Background: a belt roller turns on a ball bearing beside an extruded aluminium rail. Something has to hold the bearing off the rail while the roller stays free.

- The bearing's near side stands 4.0 mm from the rail's face.
- An M5 screw passes through and clamps bearing and rail with about 1 kN.
- The bearing's inner ring is 5 in bore and 8.5 outside; everything outside that ring turns.
- The roller's end wall begins 1 mm from the rail and has a 13 mm hole round the axis.
- The rail's face has a T-slot under the axis: mouth 5.6 wide, undercut 11 wide, lips 1.8 thick.
- The screw is loosened and slid along the slot to stretch the belt.
- Indoor use, dry; 1,200 a year.

Two faces of different size are needed: a wide one on the slotted rail and a small one on the bearing. So this is a stepped ring, turned from 303 bar in one go. Stainless needs no coating that could alter the 4.0 mm length.

The foot is 12 mm across. It spans the 5.6 mm mouth and, inside its chamfer, reaches 0.2 mm past the undercut on each side. Being round, it does so along only 3 mm of its edge, so the thin lips carry nearly all the load. They can: each takes 500 N about 1.5 mm from its root, which bends 10 mm of lip, 1.8 thick, with 140 MPa, and the rail's 6063-T6 yields at 170 or more. The foot still clears the roller's 13 mm hole by 0.5.

The collar is 8.4 mm across and 1.7 long, just inside the 8.5 mm ring, so it touches nothing that turns. Round the 5.2 mm bore it has 34 mm² of metal, which 1 kN loads with 29 MPa.

The part in OpenSCAD (millimetres):

```openscad
// Roller spacer. On an M5 screw; only its collar touches the bearing's inner ring.

$fn = 96;

SPACER_D = 8.4;
SPACER_COLLAR = 1.7;
SPACER_SHORT = 4;
ROLLER_FOOT = 12;

bore = 5.2;
chamfer = 0.3;

foot = ROLLER_FOOT;
length = SPACER_SHORT;

collar = length - SPACER_COLLAR;

module spacer() {
    rotate_extrude()
        polygon([
            [bore / 2, 0],
            [foot / 2 - chamfer, 0],
            [foot / 2, chamfer],
            [foot / 2, collar - chamfer],
            [foot / 2 - chamfer, collar],
            [SPACER_D / 2, collar],
            [SPACER_D / 2, length],
            [bore / 2, length]
        ]);
}

spacer();
```
